An extraction arm turns on top of a steel cabinet, and this part holds it down. 800 a year.

Heights are from the cabinet top. The arm stands on an upright steel tube, 160 mm outside, with a foot ring 190 mm across whose upper face is 7 mm up. The ring turns on a greased plastic slide 191.4 mm across. Your part must let it turn freely but not lift or tilt noticeably. Eight M8 bolts on a 214 mm circle stand 25 mm proud of the top. A rubber hose sleeve with a 168 mm bore turns with the arm and has to seal on your part from 54 mm up; the hose itself begins at 78 mm. At full reach, with a hand pulling down on the hood, the tipping moment is 250 N m. Expect dust and warm air.

The foot ring tips about its front edge and lifts at the rear, so the flange must hold down roughly 250 N m / 0.18 m = 1.4 kN. PA6-GF30 is strong enough for that, runs quietly on greased steel, and gives collar, recess and ribs in one shot of a simple mould.

The recess is 7.5 mm deep and 192 mm across: 0.5 mm of lift and 1 mm round the ring. A collar rises to 62 mm, bored 0.8 mm clear of the tube all round. At 169 mm outside, it stretches the sleeve by 1 mm.

Eight 3 mm ribs brace the collar and stand between the bolts, clear of the nuts. The 238 mm rim is 11.5 mm thick, but pocketed from below so that walls stay thin. Each bolt hole takes a steel bush, because plastic under a tight nut creeps. Everything drafts along one axis, so the mould needs no slides.

The part in FreeCAD (millimetres):

```python
"""Swivel flange."""

import math
import FreeCAD as App
import Part
from FreeCAD import Vector

duct_d, collar_d, collar_h, flange_d, flange_h, flange_circle = 160, 169, 62, 238, 11.5, 214
ring_d = 190
ring_t = 5
slide_t = 2
limiter_d = 10


def polar(radius, angle):
    return radius * math.cos(math.radians(angle)), radius * math.sin(math.radians(angle))


def tapered_bar(x, z, length, height, bottom, top):
    """Bar along X, centred on Y, whose width goes from bottom to top."""
    points = [Vector(x, -bottom / 2, z), Vector(x, bottom / 2, z),
              Vector(x, top / 2, z + height), Vector(x, -top / 2, z + height)]
    return Part.Face(Part.makePolygon(points + points[:1])).extrude(Vector(length, 0, 0))


origin, z_axis = Vector(0, 0, 0), Vector(0, 0, 1)

flange_bolts = [polar(flange_circle / 2, 45 * k) for k in range(8)]

wall, recess, slope = 3, slide_t + ring_t + 0.5, math.tan(math.radians(1))
rim, bore, pocket = flange_d / 2, duct_d / 2 + 0.8, ring_d / 2 + 1

section = [(rim, 0), (rim - flange_h * slope, flange_h), (collar_d / 2 + 0.5, flange_h), (collar_d / 2, collar_h), (bore, collar_h),
           (bore + 0.5, recess), (pocket, recess), (pocket + 0.2, 0), (rim, 0)]
profile = Part.Face(Part.makePolygon([Vector(x, 0, z) for x, z in section]))
flange = profile.revolve(origin, z_axis, 360)
flange = flange.makeFillet(2, [e for e in flange.Edges if abs(e.CenterOfMass.z - flange_h) < 0.1])
# turn the seam under a rib, so that it doesn't split the fillet
flange = flange.rotated(origin, z_axis, 22.5)

# pockets between the bolts
draft = recess * slope
spoke = tapered_bar(flange_circle / 2 - 15, 0, 30, recess, 5, 5 + 2 * draft)
boss_r = limiter_d / 2 + 2.2
boss = Part.makeCone(boss_r, boss_r + draft, recess, Vector(flange_circle / 2, 0, 0))
keep = [Part.makeCone(pocket + wall, pocket + wall + draft, recess)]
for k in range(8):
    keep += [s.rotated(origin, z_axis, 45 * k) for s in (spoke, boss)]
pockets = Part.makeCone(rim - wall, rim - wall - draft, recess).cut(keep)
flange = flange.cut(pockets)

bolt_hole = Part.makeCone(limiter_d / 2 + 0.25, limiter_d / 2 + 0.05, flange_h)
flange = flange.cut([bolt_hole.translated(Vector(x, y, 0)) for x, y in flange_bolts])

triangle = Part.makePolygon([Vector(bore + 2, -2, flange_h), Vector(pocket + 5, -2, flange_h),
                             Vector(bore + 2, -2, flange_h + 34), Vector(bore + 2, -2, flange_h)])
rib = Part.Face(triangle).extrude(Vector(0, 4, 0))
rib = rib.common(tapered_bar(0, flange_h, rim, 34, 3, 3 - 2 * 34 * math.tan(math.radians(0.7))))
flange = flange.fuse([rib.rotated(origin, z_axis, 22.5 + 45 * k) for k in range(8)])

result = flange.removeSplitter()
Part.show(result)
```
